Wanted: the main shell of a kettle's lid, which also forms the upper plate of its whistle. Heights are from the top of the kettle's neck.

- Neck: 77 mm bore with a rounded rim, on which the lid rests. The shell must guide the lid about 10 mm down.
- A catch spring lies flat under the shell's centre, its top at 8.5 mm. Its two legs, 4.5 mm wide, come down at radius 36.7 and must reach out through the shell to radius 39.1, from just below the rim downward.
- A cup below, 45 mm across, has four 6 mm steam holes at radius 15.5, 45 degrees off the spring. Yours must line up. A tongue on the cup, 4 x 0.5 mm at radius 22.25, square to the spring, keys it.
- Above, a 49 mm cap covers the holes, its rim 12 mm up. Steam needs at least 200 mm² to get out past it.
- One M4 screw clamps everything.

Steam, 200,000 a year.

Seat, guide and whistle plate can all come from one 0.5 mm sheet of 304. It is blanked, drawn with a straight wall, trimmed, notched, pierced and polished; then the wall is rolled in, which leaves an 86 mm rim bead with a skirt below it.

The skirt is 76.2 mm across, 0.4 mm free each side in the neck, and 10 mm deep. Its lowest 2 mm tapers in to find the bore. Two notches, 5.5 mm wide, let the spring's legs through and stop 0.3 mm under the seat.

The low dome sinks to a flat central well, 9 mm up on top and 8.5 mm underneath, where the spring lies. The well's sloping side stands about 1.8 mm clear of the cap's rim, a ring of some 280 mm².

Four 6 mm holes match the cup's. A slot 4.3 x 1.1 mm takes the tongue with 0.3 mm of play on each face and 0.15 mm at each end. The screw hole is 4.3 mm.

The model, in FreeCAD:

```python
"""Lid shell."""

import FreeCAD as App
import Part
from FreeCAD import Vector
from math import copysign, sin, tan

SHEET = 0.5  # thickness of the lid, and of the cup with its tongue
NECK_R = 38.5
LID_R = 43
LID_BEAD = 2.5
WELL_Z = 9
SKIRT_R, SKIRT_DEPTH = NECK_R - 0.4, 10
LID_RIM = [(SKIRT_R - 0.6, -SKIRT_DEPTH, 0), (SKIRT_R, 2 - SKIRT_DEPTH, 3), (SKIRT_R, 0, 1), (LID_R, 0, LID_BEAD)]  # lead-in, skirt and seat
LID = [(LID_R, 8, 4), (35, 11, 25), (26.5, 11.7, 2.5), (24.5, WELL_Z, 2), (0, WELL_Z, 0)]
SCREW_HOLE = 4.3
LEG_WIDTH = 4.5
NOTCH_WIDTH, NOTCH_HEIGHT = LEG_WIDTH + 1, SKIRT_DEPTH - 0.3
PAN_R = 22.5
WHISTLE_HOLES, WHISTLE_D, WHISTLE_R = 4, 6, 15.5
KEY_WIDTH = 4
KEY_PLAY = 0.3
KEY_Y = PAN_R - SHEET / 2

X_AXIS, Z_AXIS = Vector(1, 0, 0), Vector(0, 0, 1)


def beside(corners, gap):
    """The corners of the parallel line, that far to the left."""
    points = [Vector(x, 0, z) for x, z, _ in corners]
    ways = [(b - a).normalize() for a, b in zip(points, points[1:])]
    moved = []
    for point, corner, come, go in zip(points, corners, ways[:1] + ways, ways + ways[-1:]):
        point = point + Vector(0, -gap, 0).cross(come + go) * (1 / (1 + come.dot(go)))
        moved.append((point.x, point.z, corner[2] and corner[2] + copysign(1, come.cross(go).y) * gap))
    return moved


def section(corners, thickness=SHEET):
    """A cut through sheet metal that lies on the left of the line, each corner rounded to its radius."""
    outline = corners + beside(corners, thickness)[::-1]
    points = [Vector(x, 0, z) for x, z, _ in outline]
    edges = []
    last = points[0]
    for i in range(1, len(outline)):
        point, radius = points[i], outline[i][2]
        if not radius:
            edges.append(Part.LineSegment(last, point).toShape())
            last = point
            continue
        back = (points[i - 1] - point).normalize()
        ahead = (points[(i + 1) % len(points)] - point).normalize()
        half = back.getAngle(ahead) / 2
        start = point + back * (radius / tan(half))
        middle = point + (back + ahead).normalize() * (radius / sin(half) - radius)
        end = point + ahead * (radius / tan(half))
        edges.append(Part.LineSegment(last, start).toShape())
        edges.append(Part.Arc(start, middle, end).toShape())
        last = end
    edges.append(Part.LineSegment(last, points[0]).toShape())
    return Part.Face(Part.Wire(edges))


def edges_along(shape, axis):
    """The straight edges of a block that run along the axis."""
    return [e for e in shape.Edges if abs(e.tangentAt(e.FirstParameter).dot(axis)) > 0.99]


screw_hole = Part.makeCylinder(SCREW_HOLE / 2, 2 * WELL_Z)

whistle = [
    Part.makeCylinder(WHISTLE_D / 2, 2 * WELL_Z, Vector(WHISTLE_R, 0, 0)).rotated(
        Vector(0, 0, 0), Z_AXIS, (180 + 360 * i) / WHISTLE_HOLES
    )
    for i in range(WHISTLE_HOLES)
]

slot_x, slot_y = KEY_WIDTH + KEY_PLAY, SHEET + 2 * KEY_PLAY
key_slot = Part.makeBox(slot_x, slot_y, 2 * WELL_Z, Vector(-slot_x / 2, KEY_Y - slot_y / 2, 0))
key_slot = key_slot.makeFillet(0.25, edges_along(key_slot, Z_AXIS))

notches = Part.makeBox(
    4 * LID_R,
    NOTCH_WIDTH,
    2 * NOTCH_HEIGHT,
    Vector(-2 * LID_R, -NOTCH_WIDTH / 2, -SKIRT_DEPTH - NOTCH_HEIGHT),
)
notches = notches.makeFillet(0.4, edges_along(notches, X_AXIS))

result = section(LID_RIM + LID).revolve(Vector(0, 0, 0), Z_AXIS, 360)
for tool in [screw_hole, *whistle, key_slot, notches]:
    result = result.cut(tool)
result = result.removeSplitter()
Part.show(result)
```
